A camera mast stands behind a rover's frame, gripped at two heights 200 mm apart. This part does the gripping, the same at both.
- Mast: an upright carbon fibre tube, 16 mm outside and 14 mm inside. Don't drill it or crush it.
- Frame: the flat rear face of a rail, 32 mm high. The tube's axis is 16 mm behind it.
- Fixing: two M3 x 8 screws come from inside the rail through its 2 mm wall, at mid-height, 8 mm either side of the tube's axis.
- In a 3 g knock the upper one takes 27 N sideways; together they keep the 0.45 kg mast from sliding or turning.
- The mast must come out with one hex key, from outside the frame.
- Damp air; 40 a year.

The tube may be squeezed but not drilled, so this is a split clamp, milled from 6061. Its 16.1 mm bore starts close to the tube's size, so the grip spreads round the wall instead of pinching it at two points. The bore's edges are chamfered by 0.3 mm to spare the fibres.

The body is 26 mm wide and 14 mm high, with about 5 mm of metal beside the bore. At the back a 1.6 mm slit parts two ears. One M4 screw crosses them 17 mm behind the axis, through a clear hole on one side into a thread on the other, so there is no nut to hold. It is tightened to 0.8 N m.

The front is a flat face 16 mm from the axis. Its two M3 threads are 8 mm deep, and the screws fill 6 mm of that. At 8 mm off centre they pass beside the bore, with 2 mm of metal between.

The model, in build123d:

```python
"""Mast clamp."""

from build123d import *

PITCH = 16
RING = PITCH / 2  # the two M3 threads lie this far either side of the tube's axis
M4_CLEAR = 4.5
MAST_OUT = 16
MAST_SEAT = 16.1
CLAMP_W, CLAMP_H, CLAMP_EAR, CLAMP_EAR_W, CLAMP_SLIT, PINCH_X, CLAMP_THREAD = 26, 14, 22.5, 14, 1.6, -17, 8
CUT = Mode.SUBTRACT


def circles(holes):
    with BuildSketch() as sketch:
        for d in {h[2] for h in holes}:
            with Locations(*[h[:2] for h in holes if h[2] == d]):
                Circle(d / 2)
    return sketch.sketch


def mast_clamp_outline(blend=3.5):
    with BuildSketch() as outline:
        Circle(CLAMP_W / 2)
        Rectangle(MAST_OUT, CLAMP_W, align=(Align.MIN, Align.CENTER))
        Rectangle(CLAMP_EAR, CLAMP_EAR_W, align=(Align.MAX, Align.CENTER))
        if blend:
            fillet(outline.vertices().filter_by_position(Axis.X, -CLAMP_W / 2, -1), blend)
        fillet(outline.vertices().group_by(Axis.X)[0] + outline.vertices().group_by(Axis.X)[-1], 1)
    return outline.sketch


with BuildPart() as clamp:
    extrude(mast_clamp_outline(), CLAMP_H / 2, both=True)
    Hole(MAST_SEAT / 2)
    chamfer(clamp.edges().filter_by(GeomType.CIRCLE).filter_by(lambda e: abs(e.radius - MAST_SEAT / 2) < 0.01), 0.3)
    Box(CLAMP_EAR, CLAMP_SLIT, CLAMP_H, align=(Align.MAX, Align.CENTER, Align.CENTER), mode=CUT)
    extrude(Plane.XZ * circles([(PINCH_X, 0, M4_CLEAR)]), CLAMP_W, mode=CUT)
    extrude(Plane.XZ * circles([(PINCH_X, 0, 4)]), -CLAMP_W, mode=CUT)
    extrude(Plane.YZ.offset(MAST_OUT) * circles([(y, 0, 3) for y in (-RING, RING)]), -CLAMP_THREAD, mode=CUT)

result = clamp.part
```
